- Drives the gear train of a small servo from its brushed motor, at up to 20,000 rpm, reversing all the time.
- Motor shaft: 1.0 mm, projecting 3.9 from the motor's front face, with a straight knurl of 1.03 from 1.5 to 3.5. The motor's boss reaches 1.2.
- Mate: a plastic wheel of 52 teeth, module 0.3, tip 15.92, centres 9.15, lying 2.0 to 3.2 from the motor face. Reduction 52:9.
- Surroundings: a fixed round housing with a 4.1 bore, closed at 4.3.
- Stall torque 5 mN m, about 3.7 N at the teeth. The shaft gets warm.
- It goes on before the motor is fitted and must never slip. 50,000 a year.

Nine teeth at module 0.3 leave little body: the root circle is 2.23 across and the bore 1.0, a wall of 0.6 mm. Plastic that thin would creep and lose its grip on a warm shaft, so the pinion is brass, which also runs well against a plastic wheel.

The blank is turned and drilled from bar, reamed, and then hobbed on its bore so that the teeth run true at 20,000 rpm. A profile shift of 0.45 thickens the roots of so small a gear. The tip is 3.5, which leaves 0.3 to the housing.

The 1.0 bore goes over the 1.03 knurl, and a 0.15 chamfer starts it straight. At stall the knurl holds 5 mN m / 0.5 mm = 10 N. A length of 2.4 covers the knurl and overlaps the wheel by at least 0.5 at each side.

The model, in OpenSCAD:

```openscad
// Motor pinion. Hobbed brass pinion, pressed on the knurl of the motor shaft.
//
// z = 0 is the end toward the motor, 1.5 from the motor's front face.

$fn = 96;

// motor to gear 1
MOTOR_CENTRES = 9.15;
MODULE = 0.3;
TEETH = 9;
SHIFT = 0.45;  // the pinion's
PINION_D = 3.5;
WHEEL_D = 15.92;
BACKLASH = 0.06;
PRESSURE_ANGLE = 20;
TIP_CLEARANCE = 0.25;  // modules

PINION_L = 2.4;
PINION_BORE = 1;
PINION_LEAD_IN = 0.15;

FLANK_STEPS = 16;
TIP_STEPS = 4;
ROOT_STEPS = 24;
eps = 0.01;

step = 360 / TEETH;
base_r = MODULE * TEETH / 2 * cos(PRESSURE_ANGLE);
tip_r = PINION_D / 2;
root_r = MOTOR_CENTRES - WHEEL_D / 2 - TIP_CLEARANCE * MODULE;
thickness = PI / 2 + 2 * SHIFT * tan(PRESSURE_ANGLE) - BACKLASH / 2 / MODULE;

function involute(angle) = tan(angle) - angle * PI / 180;

function polar(radius, angle) = radius * [cos(angle), sin(angle)];

function roll(r) = acos(min(base_r / r, 1));

function half_tooth(r) =
    (thickness / TEETH + involute(PRESSURE_ANGLE) - involute(roll(r))) * 180 / PI;

// the flank ends where the round of the root is tangent to it
function flank_foot(r, rounds = 10) =
    rounds == 0 ? r :
    let (half_gap = step / 2 - half_tooth(r))
    flank_foot(root_r * cos(roll(r) + half_gap) / (cos(roll(r)) - sin(half_gap)), rounds - 1);

foot_r = flank_foot(root_r);

// The round of the root, on the middle line of the gap
foot_gap = step / 2 - half_tooth(foot_r);
round_centre = (foot_r * foot_r - root_r * root_r) / (2 * (foot_r * cos(foot_gap) - root_r));
round_r = round_centre - root_r;
round_angle = atan2(foot_r * sin(foot_gap), round_centre - foot_r * cos(foot_gap));

// One tooth and the gap after it, with the tooth turned to angle a
function tooth(a) = [
    for (i = [0 : FLANK_STEPS])
        let (r = foot_r + (tip_r - foot_r) * i / FLANK_STEPS)
        polar(r, a - half_tooth(r)),
    for (i = [1 : TIP_STEPS - 1])
        polar(tip_r, a + half_tooth(tip_r) * (2 * i / TIP_STEPS - 1)),
    for (i = [FLANK_STEPS : -1 : 0])
        let (r = foot_r + (tip_r - foot_r) * i / FLANK_STEPS)
        polar(r, a + half_tooth(r)),
    for (i = [1 : ROOT_STEPS - 1])
        let (t = round_angle * (2 * i / ROOT_STEPS - 1))
        polar(round_centre, a + step / 2) - polar(round_r, a + step / 2 - t)
];

// Involute teeth with fully rounded roots. The pinion turns a gap to the angle toward.
module gear_outline(toward) {
    polygon([for (k = [0 : TEETH - 1]) each tooth(toward + step * (k + 1 / 2))]);
}

difference() {
    linear_extrude(PINION_L)
        gear_outline(90);

    translate([0, 0, -eps])
        cylinder(d = PINION_BORE, h = PINION_L + 2 * eps);

    // lead-in at the motor end
    translate([0, 0, -eps])
        cylinder(r1 = PINION_BORE / 2 + PINION_LEAD_IN + eps, r2 = PINION_BORE / 2, h = PINION_LEAD_IN + eps);
}
```
